On one side of a robot's wrist, two equal spur gears pass the drive across the tilting joint, and this part encloses them in grease and carries that side of the joint. It sits on the tilting housing's flat face, from which heights count. The joint's axis and the second shaft are 106 mm apart. On the joint's axis come a shaft seal of 90 mm outside at 0 to 6 mm and a ball bearing of 70 x 90 x 10 at 7 to 17. Round the second shaft the housing has a 70 mm spigot, 17 high, and four M6 threads on an 88 mm circle, at 45 degrees to the line between the shafts. The gears are 110 mm across and lie at 24 to 38, and their shafts end at 41.5. Payload and head weigh 1.5 kN. The outside must open for service; 800 a year.

Two gears side by side call for an oblong tub, open on the outside. I sand-cast it in A356, because weight at the wrist loads every joint behind it and 800 a year would not repay a metal mould.

The pocket has a radius of 58 mm round each shaft, 3 mm more than the gears, and its walls are 11 mm thick at the rim to hold six M5 threads for a cover. The floor is 21 mm thick. It takes the seal and bearing in one 90 mm bore, 17 deep, with a shoulder behind the bearing. The weight of 1.5 kN alone presses that seat with 1.7 MPa. But the load overhangs the joint, and when the joint's axis is upright it pulls sideways on the bearings of the two sides, 195 mm apart. At the joint's rated 1,080 N m that is 5.5 kN, even if the reducer on the other side acts only as a hinge, or 6.2 MPa on the seat, which A356 bears easily.

A 70 mm bore fits the housing's spigot and sets the centre distance. The four M6 heads lie under a gear, so they are sunk 13 mm into the floor. A nipple and a drain enter on opposite sides of the mesh. Walls have 1.5 degrees of draft.

The part in build123d (millimetres):

```python
"""Gear case. The joint's axis is y, and the housing's flat face lies at y = 82; heights count from there toward +y."""

import math
from functools import cache
from types import SimpleNamespace as Sizes
from build123d import *

PILOT_PLAY = 0.04
LEAD_IN = 0.8
PITCH = {3: 0.5, 4: 0.7, 5: 0.8, 6: 1, 8: 1.25, 10: 1.5, 12: 1.75, 16: 2, 20: 2.5, 24: 3}
TAP_DRILL = {3: 2.5, 4: 3.3, 5: 4.2, 6: 5, 8: 6.8, 10: 8.5, 12: 10.2, 16: 14, 20: 17.5, 24: 21}
CLEARANCE = {3: 3.4, 4: 4.5, 5: 5.5, 6: 6.6, 8: 9, 10: 11, 12: 13.5, 16: 17.5, 20: 24, 24: 25}
CAPTIVE = {8: (16, 1.6), 10: (20, 2)}  # ISO 10644, the hardened washers of screws that bear on aluminium
COUNTERBORE = {5: 9.5, 6: 11, 8: 15, 10: 18, 12: 20, 16: 26, 20: 40}
BEARING = {6006: (30, 55, 13), 6203: (17, 40, 12), 6205: (25, 52, 15), 6206: (30, 62, 16), 6207: (35, 72, 17), 6804: (20, 32, 7), 6814: (70, 90, 10),
           6815: (75, 95, 10), 6822: (110, 140, 16), 6903: (17, 30, 7), 6906: (30, 47, 9), 6910: (50, 72, 12), "6910 open": (50, 72, 12),
           "R1212": (19.05, 25.4, 4), "JHA15": (38.1, 47.625, 6.35)}  # ISO 15, and two of thin section in inch sizes
HOUSING = {n: d - 0.012 for n, (_, d, _) in BEARING.items()}  # M7
NIPPLE = 10  # DIN 71412, M10x1
WRIST = Sizes(flange_d=216, flange_x=(-276, -250), head_r=65, half=56, neck_half=46, disc_r=123, disc_y=(-85, -61), boss_d=70, boss_y=(79, 99), sleeve=75, chamber=110, tunnel=62, seats=(-250, -142), relief=75, screw_land=64, lid_x=-178, lid=(46, 60))
TILT = Sizes(shaft_x=106, nose_r=37, face_x=150, flange_x=128, flange_d=(176, 198), shroud=(166, 171), foot_y=-117, foot_x=178, foot_half=78, pad_y=(60, 82), pad_r=54, pad_pcd=88)
GEAR_CASE = Sizes(r=69, pocket_r=58, floor_y=103, top_y=125, cover=4.76, screws=[(-63.5, 0), (169.5, 0), (10, 63), (10, -63), (96, 63), (96, -63)])
PLUG = 12  # closes grease outlets and tooling holes
X, Y, Z = Vector(1, 0, 0), Vector(0, 1, 0), Vector(0, 0, 1)
CUT = Mode.SUBTRACT


def on(origin, normal, x=None):
    """A work plane. On a machined face its normal points out of the metal."""
    return Plane(origin, x_dir=x or (Y if abs(Vector(normal).X) > 0.9 else X), z_dir=normal)


def side(y):
    """The plane at y on which a side view (x, z) is drawn; its normal is -y."""
    return Plane.XZ.offset(-y)


def polar(r, angle):
    return r * math.cos(math.radians(angle)), r * math.sin(math.radians(angle))


def circle_of(d, count, start=0):
    return [polar(d / 2, start + 360 * k / count) for k in range(count)]


def outline(points, plane=Plane.XY, radius=0):
    """A polygon with round corners: (u, v) or (u, v, radius)."""
    with BuildSketch(plane) as shape:
        with BuildLine():
            Polyline(*[p[:2] for p in points], close=True)
        make_face()
        for p in points:
            if r := p[2] if len(p) > 2 else radius:
                fillet(shape.vertices().sort_by_distance((*p[:2], 0))[0], r)
    return shape.sketch


def belt(circles, plane=Plane.XY, inset=0):
    """The outline that a belt takes, anticlockwise, round circles (u, v, radius); it passes inside those of negative radius."""
    wheels = [(Vector(u, v), r - inset) for u, v, r in circles]
    runs = []
    for (a, ra), (b, rb) in zip(wheels, wheels[1:] + wheels[:1]):
        out = (b - a).normalized().rotate(Axis.Z, -math.degrees(math.acos((ra - rb) / (b - a).length)))
        runs.append((a + out * ra, b + out * rb))
    with BuildSketch(plane) as shape:
        with BuildLine():
            for (p, q), (after, _) in zip(runs, runs[1:] + runs[:1]):
                Line(p, q)
                TangentArc(q, after, tangent=q - p)
        make_face()
    return shape.sketch


def turned(profile, plane=Plane.XY, mode=Mode.ADD, radius=0):
    """Revolves a half section (r, z) about the plane's normal."""
    section = Plane(plane.origin, x_dir=plane.x_dir, z_dir=-plane.y_dir)
    return revolve(outline(profile, section, radius), Axis(plane.origin, plane.z_dir), mode=mode)


def holes(plane, points, d, depth, tap=0, thread=0, counterbore=None, ream=False, pitch=None):
    """Like holes that go in from a plane. counterbore: (diameter, depth)."""
    return Sizes(plane=plane, points=list(points), d=d, depth=depth, tap=tap, thread=thread, counterbore=counterbore, ream=ream, pitch=pitch or PITCH.get(tap))


def tapped(plane, points, size, thread, depth=None, pitch=None):
    return holes(plane, points, size - pitch if pitch else TAP_DRILL[size], depth or thread + 3 * PITCH[size], size, thread, pitch=pitch)


def passing(plane, points, size, depth, sunk=0, washer=False):
    return holes(plane, points, CLEARANCE[size], depth, counterbore=(CAPTIVE[size][0] + 1 if washer else COUNTERBORE[size], sunk) if sunk else None)


def drill(*patterns):
    for h in patterns:
        steps = [s for s in (h.counterbore, h.tap and (h.tap, h.thread), (h.d, h.depth)) if s]
        line = [(d / 2, -z) for (d, end), start in zip(steps, [0] + [s[1] for s in steps]) for z in (start, end)]
        with BuildPart() as hole:
            turned([(0, 0), *line, (0, -h.depth - 0.3 * h.d)])
        yield from (hole.part.moved(h.plane.location * Pos(*p)) for p in h.points)


def drilled(*patterns):
    with BuildPart(mode=Mode.PRIVATE):
        tools = list(drill(*patterns))
    add(tools, mode=CUT)


def seat(plane, steps, face=0):
    """A machined face of that diameter, with a bore in steps (diameter, depth) and a lead-in at its mouth."""
    return Sizes(plane=plane, steps=steps, face=face)


def bored(*seats):
    for s in seats:
        line = [(d / 2, -z) for (d, end), start in zip(s.steps, [LEAD_IN] + [z for _, z in s.steps]) for z in (start, end)]
        turned([(0, 0), (line[0][0] + LEAD_IN, 0), *line, (0, line[-1][1])], s.plane, CUT)


Y_AXIS = on((0, 0, 0), Y)


@cache
def gear_case_casting():
    g = GEAR_CASE
    with BuildPart() as casting:
        extrude(belt([(0, 0, g.r), (TILT.shaft_x, 0, g.r)], side(g.top_y)), g.top_y - TILT.pad_y[1], taper=1.5)
        extrude(belt([(0, 0, g.pocket_r), (TILT.shaft_x, 0, g.pocket_r)], side(g.top_y)), g.top_y - g.floor_y, taper=1.5, mode=CUT)
    return casting.part


def nipple_hole(plane, depth):
    return tapped(plane, [(0, 0)], NIPPLE, 9, depth, pitch=1)


def plug_hole(plane, depth):
    return tapped(plane, [(0, 0)], PLUG, 16, depth)


def machined(casting, work):
    add(casting)
    bored(*work.seats.values())
    drilled(*work.holes.values())


CROSS_AXIS = on((TILT.shaft_x, TILT.pad_y[1], 0), Y)
CASE_SCREWS = circle_of(TILT.pad_pcd, 4, 45)
CASE_PORTS = [on((TILT.shaft_x / 2, (GEAR_CASE.floor_y + GEAR_CASE.top_y) / 2, way * GEAR_CASE.r), Z * way) for way in (-1, 1)]  # each side of the mesh
CASE_FLOOR = GEAR_CASE.floor_y - TILT.pad_y[1]
GEAR_CASE_WORK = Sizes(
    seats={"bearing": seat(side(TILT.pad_y[1]), [(HOUSING[6814], WRIST.boss_y[1] - TILT.pad_y[1]), (82, CASE_FLOOR)]), "pilot": seat(on(CROSS_AXIS.origin, -Y), [(WRIST.boss_d + PILOT_PLAY, CASE_FLOOR)])},
    holes={"screws": passing(CROSS_AXIS.offset(CASE_FLOOR), CASE_SCREWS, 6, CASE_FLOOR, CASE_FLOOR - 8), "cover": tapped(Y_AXIS.offset(GEAR_CASE.top_y), GEAR_CASE.screws, 5, 13),
           "nipple": nipple_hole(CASE_PORTS[0], 15), "drain": plug_hole(CASE_PORTS[1], 17)})

with BuildPart() as case:
    machined(gear_case_casting(), GEAR_CASE_WORK)

result = case.part
```
